One of these closes each end of a robot table's guide, which has 200 mm of travel. Sizes are from the guide's centre line and the deck's top.

- Deck: two M4 threads, 20 mm either side of centre. Use M4 x 35 screws, entering 5.5 mm.
- Bumper: M3 stud, 6 mm long, on the centre line 33.5 mm up. It stops 6.3 kg from 500 mm/s in 3 mm.
- Belt tensioner, at one end only: an M3 bolt along the travel, 37.5 mm to one side and 3 mm up. Its head bears on the outer face with 90 N. The deck is notched under the head, 26 mm wide and up to that face, so that the head and a spanner can turn.
- Cover: folded sheet, 85 mm wide inside, its inner top 44.5 mm up, inside bends of 1.5 mm radius. The part carries it on two M3 screws, 35 mm either side of centre, entering 4.5 mm.
- Room along the travel: 13 mm, with the bolt's 2 mm head.
- Occasional adhesive drips outside the cover.
- 600 a year; one part should serve both ends.

The block takes three jobs on one footing: stop, tensioner abutment and cover post. Milled from 6061, it is 10 mm thick, 84 mm wide and 44.5 mm high. That leaves 0.5 mm to the cover on each side, and 2 mm steps at the top corners clear its bends.

The blow decides the footing. Half of 6.3 x 0.5² is 0.79 J; over 3 mm that is 260 N on average. Acting 33.5 mm up, it gives 8.8 N m. Prying over half the thickness, it puts about 880 N in each M4 screw, and perhaps double at the peak.

The screws are 35 mm long, so their heads sit in counterbores 15 mm deep.

The bolt's clearance hole is repeated on the other side, and the bumper's thread runs right through. The block therefore fits either end and either way round. The block is milled standing up, its cross holes are drilled in a jig, and it is anodised.

The part in build123d (millimetres):

```python
"""Y end block."""

from build123d import *

SHEET = 1.5
PITCH = {3: 0.5, 4: 0.7, 5: 0.8, 6: 1}  # ISO 261 coarse threads
CLEAR = {3: 3.4, 4: 4.5, 5: 5.5, 6: 6.6}  # ISO 273 medium
SINK_D = {3: 6.5, 4: 7.5, 5: 9.5}  # counterbores for ISO 4762 heads
SINK = {3: 3.4, 4: 4.4, 5: 5.4}
RIGHT = (1, 0, 0)
UP = (0, 0, 1)
DOWN = (0, 0, -1)
DECK_TOP = 100
BELT_TIP = 0.96
IDLER_D = 20
IDLER_R = IDLER_D / 2 + BELT_TIP
TENSIONER_T = 6
END_T, END_SCREW = 10, 35  # end blocks and their M4 screws
Y_RUN = 26.5
Y_END_SCREWS = (-20, 20)
Y_BUMPER_H = 33.5
Y_COVER_W = 88
Y_COVER_TOP = 146
Y_COVER_SCREWS = (-35, 35)
Y_END_W, Y_END_H = Y_COVER_W - 2 * SHEET - 1, Y_COVER_TOP - SHEET - DECK_TOP


def place(origin, way=UP, x_way=None):
    """A place whose z axis points along way."""
    return Location(Plane(origin=origin, x_dir=x_way, z_dir=way))


def span(size, centre=0):
    return centre - size / 2, centre + size / 2


def block(xs, ys, zs, mode=Mode.ADD):
    with Locations((sum(xs) / 2, sum(ys) / 2, sum(zs) / 2)):
        Box(abs(xs[1] - xs[0]), abs(ys[1] - ys[0]), abs(zs[1] - zs[0]), mode=mode)


def rounds(points, way, d, length, mode=Mode.ADD):
    with Locations(*[place(p, way) for p in points]):
        Cylinder(d / 2, length, align=(Align.CENTER, Align.CENTER, Align.MIN), mode=mode)


def holes(points, way, d, depth):
    rounds(points, way, d, depth, Mode.SUBTRACT)


def tapped(points, way, m, depth):
    """Blind threads, drilled three pitches deeper."""
    holes(points, way, m, depth)
    holes(points, way, m - PITCH[m], depth + 3 * PITCH[m])


def counterbored(points, way, m, depth, sink=None):
    holes(points, way, CLEAR[m], depth)
    holes(points, way, SINK_D[m], sink or SINK[m])


with BuildPart() as end:
    block(span(END_T), span(Y_END_W), (0, Y_END_H))
    for side in (-1, 1):  # clears the bends of the Y cover
        block(span(END_T), (side * Y_END_W / 2, side * (Y_END_W / 2 - 2)), (Y_END_H - 2, Y_END_H), Mode.SUBTRACT)
    counterbored([(0, v, Y_END_H) for v in Y_END_SCREWS], DOWN, 4, Y_END_H, Y_END_H + 5.5 - END_SCREW)
    tapped([(0, v, Y_END_H) for v in Y_COVER_SCREWS], DOWN, 3, 6)
    holes([(-END_T / 2, 0, Y_BUMPER_H)], RIGHT, 3, END_T)
    holes([(-END_T / 2, side * (Y_RUN + IDLER_R), TENSIONER_T / 2) for side in (-1, 1)], RIGHT, CLEAR[3], END_T)

result = end.part
```
